We need 1,000 brackets a year to carry the shoulder joint of a small food-serving arm. Its datum is the joint's axis, x across, y rearward, z up. A shelf lies 18 mm below the axis, with M3 threads at x 6, y -26 and 10. A standard servo (case 40.4 x 20 mm, 4.4 mm ear holes at 49.5 x 10 mm) has its output on the axis, facing -x, and its long end forward; its ears seat at x -10.4. Opposite, a pivot screw threads into a press-in nut whose seat is at x 23.3. The arm's link turns round all this, 49 mm wide inside, with its roof 23.5 mm above the axis. The servo is already screwed to the link when the two are lowered into place. The servo stalls at 1.75 N m.

One folded channel carries both servo and pivot. Cut from the same blank, their seats agree along y, but each bend can shift its wall's height by a tenth or two. So the pivot screw goes in first and the ear screws are tightened last: M3 in the servo's 4.4 mm holes leaves 0.7 mms each way, but the case meets the left wall after 0.5 mm forward, rearward or down. That is still enough to bring the output in line. It is 1.5 mm aluminium, laser-cut, bent twice and powder coated. Its 35.2 mm width leaves the link room to turn outside it.

The servo arrives from above with the link already on it, so its window must be open at the top. The left wall is therefore a fork, 41.4 mm wide inside for the 40.4 mm case, with four 3.2 mm ear holes. At stall the ears pull with 1.75 / 0.0495 = 35 N, which is little for this sheet.

The right wall has a 4.2 mm hole for the pivot's press-in nut, and its upper corners are rounded R10. Both walls end 10 mm above the axis, well under the link's roof.

The floor takes the two shelf screws in 3.4 mm holes, 36 mm apart.

CAD program (build123d, mm):

```python
"""Saddle. Carries the shoulder servo on the left and its pivot on the right."""

from build123d import *

DECK = 155
M3_CLEAR, M3_CLOSE, CLINCH_HOLE = 3.4, 3.2, 4.2
SHELF_Z = 93
SERVO_L = 40.4
SERVO_W = 20
SERVO_EAR_T = 2.5
SERVO_PITCH = (49.5, 10)
SERVO_AX = 10.1
SERVO_PLAY = 1
SERVO_MID = SERVO_L / 2 - SERVO_AX  # from the output to the middle of the case
HORN_TOP = 16.6
SERVO_HOLES = [(-SERVO_MID + a * SERVO_PITCH[0] / 2, b * SERVO_PITCH[1] / 2) for a in (-1, 1) for b in (-1, 1)]
SHOULDER_Z = 266
ARM_T = 1.5
FRAME_W = 52
EAR_X = -FRAME_W / 2 + ARM_T + HORN_TOP  # inner face of the servo's ears, away from its output
SERVO_PLATE_X = EAR_X - SERVO_EAR_T - ARM_T  # outer face of the left wall, which carries them
IDLER_X, IDLER_R = 23.3, 10  # outer face of the right wall; its height above the axis and corner radius
SADDLE_DROP = SHOULDER_Z - DECK - SHELF_Z
SADDLE_SCREWS = [(6, -26), (6, 10)]
PLATE_ENDS = (-39.5, 19.5)  # front and rear ends of the channel, in y
Z = Vector(0, 0, 1)


def folded(points, t, r=None):
    """Section of sheet t thick along its middle line, bent to the inner radius r."""
    points, r = [Vector(p) for p in points], r or t
    lefts = [Z.cross(b - a).normalized() for a, b in zip(points, points[1:])]
    mitres = [(a + b) / (1 + a.dot(b)) * t / 2 for a, b in zip(lefts[:1] + lefts, lefts + lefts[-1:])]
    with BuildSketch() as section:
        Polygon(*[p + m for p, m in zip(points, mitres)], *[p - m for p, m in zip(points, mitres)][::-1], align=None)
        for p, m, a, b in zip(points[1:], mitres[1:], lefts, lefts[1:]):
            inward = m if a.cross(b).Z > 0 else -m
            fillet(section.vertices().sort_by_distance(p + inward)[0], r)
            fillet(section.vertices().sort_by_distance(p - inward)[0], r + t)
    return section.sketch


def punched(plane, places, d):
    """Tool for holes square to a plane, through the sheet that lies there."""
    with BuildPart() as tool:
        with Locations(plane):
            with Locations(*places):
                Cylinder(d / 2, 7)
    return tool.part


def across(y):
    """The plane at y, with x and z as its axes."""
    return Plane.XZ.offset(-y)


def servo_plate(low):
    """Outline in y and z of the left wall, which takes the servo from above."""
    with BuildSketch() as plate:
        Polygon((PLATE_ENDS[0], low), (PLATE_ENDS[1], low), (PLATE_ENDS[1], SERVO_W / 2), (PLATE_ENDS[0], SERVO_W / 2), align=None)
        fillet(plate.vertices().group_by(Axis.Y)[-1], 2)
        with Locations((-SERVO_MID, 0)):
            Rectangle(SERVO_L + SERVO_PLAY, SERVO_W + SERVO_PLAY, mode=Mode.SUBTRACT)
        with Locations(*SERVO_HOLES):
            Circle(M3_CLOSE / 2, mode=Mode.SUBTRACT)
    return plate.sketch


t, low = ARM_T, -SADDLE_DROP
left, right, root = SERVO_PLATE_X + t / 2, IDLER_X - t / 2, -SADDLE_DROP + 2 * ARM_T
with BuildPart() as saddle:
    extrude(across(PLATE_ENDS[0]) * folded([(left, root + 2), (left, low + t / 2), (right, low + t / 2), (right, root + 2)], t), amount=PLATE_ENDS[1] - PLATE_ENDS[0], dir=(0, 1, 0))
    extrude(Plane.YZ.offset(left) * servo_plate(root), amount=t / 2, both=True)
    with BuildSketch(Plane.YZ.offset(right)) as cheek:
        Polygon((PLATE_ENDS[0], root), (PLATE_ENDS[1], root), (PLATE_ENDS[1], IDLER_R), (PLATE_ENDS[0], IDLER_R), align=None)
        fillet(cheek.vertices().group_by(Axis.Y)[-1], IDLER_R)
        Circle(CLINCH_HOLE / 2, mode=Mode.SUBTRACT)
    extrude(amount=t / 2, both=True)
    add(punched(Plane.XY.offset(low), SADDLE_SCREWS, M3_CLEAR), mode=Mode.SUBTRACT)

result = saddle.part
```
